This roof closes a toy excavator's cab and ties its two side panels together at the top. Datum: x forward from the slew axis, y from the cab's middle plane, z from the floor.

The panels are 2.4 mm thick, centred on y = ±15.4. Their top edges run from (x, z) = (−12.3, 105.9) towards (16, 111.7) and down to (47.8, 108.3), with the peak rounded to R110. Each has two upright 2 mm pegs, with crush ribs fore and aft. One is at x = −3, with its tip at z = 110.7; the other is at x = 44, with its tip at z = 111.1.

A white visor of another colour fills the front middle of the roof. It starts at x = 32.3, is 23.1 mm wide and runs out to the front. Without its arm, the toy may be 130 mm high. There is no working load; the roof presses on by hand and comes off again. Yearly need: 60,000.

The four pegs decide the inside and the panels' arched edges decide the rim. The roof is an ABS injection moulding, a shell of 1.6 mm, whose parting line follows the arch. The rim clears the panels by 0.1 mm and overhangs their outer faces by 1.1 to 1.3 mm, which hides the joint.

Each peg enters a six-sided socket, 2.02 mm across flats, in a 5 mm boss. The sockets end 0.3 mm above the pegs. Higher ones would come too near the sloping bevel along the roof's sides; as drawn, about 0.9 mm of wall is left at the tightest corner.

The opening for the visor starts at x = 32 and is 23.6 mm wide, so there is a gap of 0.25 mm at each side. At the rear the opening's draft takes up half of the 0.3 mm: about 0.15 mm is left there, and 0.1 mm at the two rounded corners. The opening runs out through the front edge. The crown stands near z = 115.5, well under the limit. Two lamp recesses, less than 0.2 mm deep, mark the front corners.

The model, in FreeCAD:

```python
"""Cab roof."""

import math
import FreeCAD as App
import Part
from FreeCAD import Vector

WALL = 1.6
DRAFT = 1
EASE = 0.02
RAIL_PEG_D = 2
CAB_HALF = 15.4
ROOF_PEGS = [(-3, 107.9, 2.8), (44, 108.7, 2.4)]  # x, z, length; they stand low enough to leave a wall between their sockets and the roof's bevel
ROOF_HALF, ROOF_REAR, ROOF_FRONT, ROOF_LOW = 17.9, -12.6, 50, 106
ROOF_SIDE = [(ROOF_REAR, 100), (ROOF_FRONT + 0.3, 100), (ROOF_FRONT, 112), (16, 116.8, 110), (-11, 112, 3), (ROOF_REAR, ROOF_LOW + 1.4)]
ROOF_UNDER = [(-20, 95), (60, 95), (60, 107.1), (16, 111.8, 110), (ROOF_REAR, ROOF_LOW), (-20, ROOF_LOW)]
SKYLIGHT_X, SKYLIGHT_HALF = 32, 11.8
ROOF_LAMP = (14.6, 109.9, 3.4, 1.4)

TOP = App.Placement()
SIDE = App.Placement(Vector(), App.Rotation(Vector(1, 0, 0), 90))  # SIDE looks to the right, toward -y
END = App.Placement(Vector(), App.Rotation(Vector(1, 1, 1), 120))


def point(p):
    return Vector(p[0], p[1], 0)


def path(points):
    """Lines through (x, y), with an arc at each (x, y, radius)."""
    spots, edges, corners = [point(p) for p in points], [], []
    for k, (p, here) in enumerate(zip(points, spots)):
        if len(p) < 3:
            corners.append([here])
            continue
        back = (spots[k - 1] - here).normalize()
        on = (spots[(k + 1) % len(spots)] - here).normalize()
        half, middle = back.getAngle(on) / 2, (back + on).normalize()
        corners.append([
            here + back * (p[2] / math.tan(half)),
            here + middle * (p[2] * (1 / math.sin(half) - 1)),
            here + on * (p[2] / math.tan(half)),
        ])
    for k, corner in enumerate(corners):
        if len(corner) == 3:
            edges.append(Part.Arc(*corner).toShape())
        edges.append(Part.LineSegment(corner[-1], corners[(k + 1) % len(corners)][0]).toShape())
    return Part.Wire(edges)


def outline(points):
    return Part.Face(path(points))


def inset(points, by):
    """The same outline, so much further in; it is convex and runs counterclockwise."""
    spots, out = [point(p) for p in points], []
    for k, (p, here) in enumerate(zip(points, spots)):
        come = (here - spots[k - 1]).normalize()
        go = (spots[(k + 1) % len(spots)] - here).normalize()
        bend = come.getAngle(go)
        moved = here + (go - come).normalize() * (by / math.cos(bend / 2))
        out.append((moved.x, moved.y, *(r - by for r in p[2:])))
    return out


def rectangle(x0, x1, y0, y1, r=0):
    return [(x, y, r) if r else (x, y) for x, y in ((x0, y0), (x1, y0), (x1, y1), (x0, y1))]


def both_sides(half):
    return [*half, *((-p[0], *p[1:]) for p in half[::-1])]


def block(points, plane, start, end):
    """The outline drawn out from start to end above the plane."""
    face = outline(points)
    face.translate(Vector(0, 0, start))
    return face.extrude(Vector(0, 0, end - start)).transformed(plane.toMatrix())


def hexagon(at, flats):
    radius = flats / math.sqrt(3)
    angles = [math.radians(30 + 60 * k) for k in range(6)]
    return [(at[0] + radius * math.cos(a), at[1] + radius * math.sin(a)) for a in angles]


def roof_body(wall):
    low, high = ROOF_LOW - 1, 120
    half = ROOF_HALF - wall
    walls = both_sides([(half, low), (half - (high - low) * math.tan(math.radians(2)), high)])
    edge = inset(both_sides([(ROOF_HALF + 1, 95), (ROOF_HALF + 1, 110), (ROOF_HALF - 7, 120)]), wall)
    body = block(inset(ROOF_SIDE, wall), SIDE, -25, 25)
    return body.common(block(walls, END, -20, 60)).common(block(edge, END, -20, 60))


def make_boss(x, way):
    """A boss that widens upward, with its seam toward the side wall."""
    height = 116 - ROOF_LOW
    low_r = 2.5 - height * math.tan(math.radians(DRAFT))
    at = Vector(x, way * CAB_HALF, ROOF_LOW)
    boss = Part.makeCone(low_r, 2.5, height, at)
    boss.rotate(at, Vector(0, 0, 1), way * 90)
    return boss


def make_skylight():
    """The skylight's opening, with leaning walls and two round corners at the rear."""
    r, high = 2, 120
    lean = (high - ROOF_LOW) * math.tan(math.radians(DRAFT))
    x, y = SKYLIGHT_X + r, SKYLIGHT_HALF - r
    front = block(both_sides([(SKYLIGHT_HALF, ROOF_LOW), (SKYLIGHT_HALF - lean, high)]), END, x, ROOF_FRONT + 5)
    rear = block([(SKYLIGHT_X, ROOF_LOW), (x, ROOF_LOW), (x, high), (SKYLIGHT_X + lean, high)], SIDE, -y, y)
    corners = []
    for way, turn in ((1, 90), (-1, 180)):
        at = Vector(x, way * y, ROOF_LOW)
        corner = Part.makeCone(r, r - lean, high - ROOF_LOW, at, Vector(0, 0, 1), 90)
        corner.rotate(at, Vector(0, 0, 1), turn)
        corners.append(corner)
    return front.multiFuse([rear, *corners]).removeSplitter()


def make_cab_roof():
    roof = roof_body(0).cut(roof_body(WALL))

    boss_limit = roof_body(WALL / 2)
    bosses = [make_boss(x, way).common(boss_limit) for x, *_ in ROOF_PEGS for way in (-1, 1)]
    roof = roof.multiFuse(bosses).removeSplitter()

    roof = roof.cut(block(ROOF_UNDER, SIDE, -25, 25))
    for x, z, length in ROOF_PEGS:
        for y in (-CAB_HALF, CAB_HALF):
            roof = roof.cut(block(hexagon((x, y), RAIL_PEG_D + EASE), TOP, z - 2, z + length + 0.3))

    roof = roof.cut(make_skylight())

    y, z, wide, high = ROOF_LAMP
    for way in (-1, 1):
        lamp = rectangle(way * y - wide / 2, way * y + wide / 2, z - high / 2, z + high / 2, 0.4)
        roof = roof.cut(block(lamp, END, ROOF_FRONT - 0.12, ROOF_FRONT + 1))
    return roof.removeSplitter()


result = make_cab_roof()
Part.show(result)
```
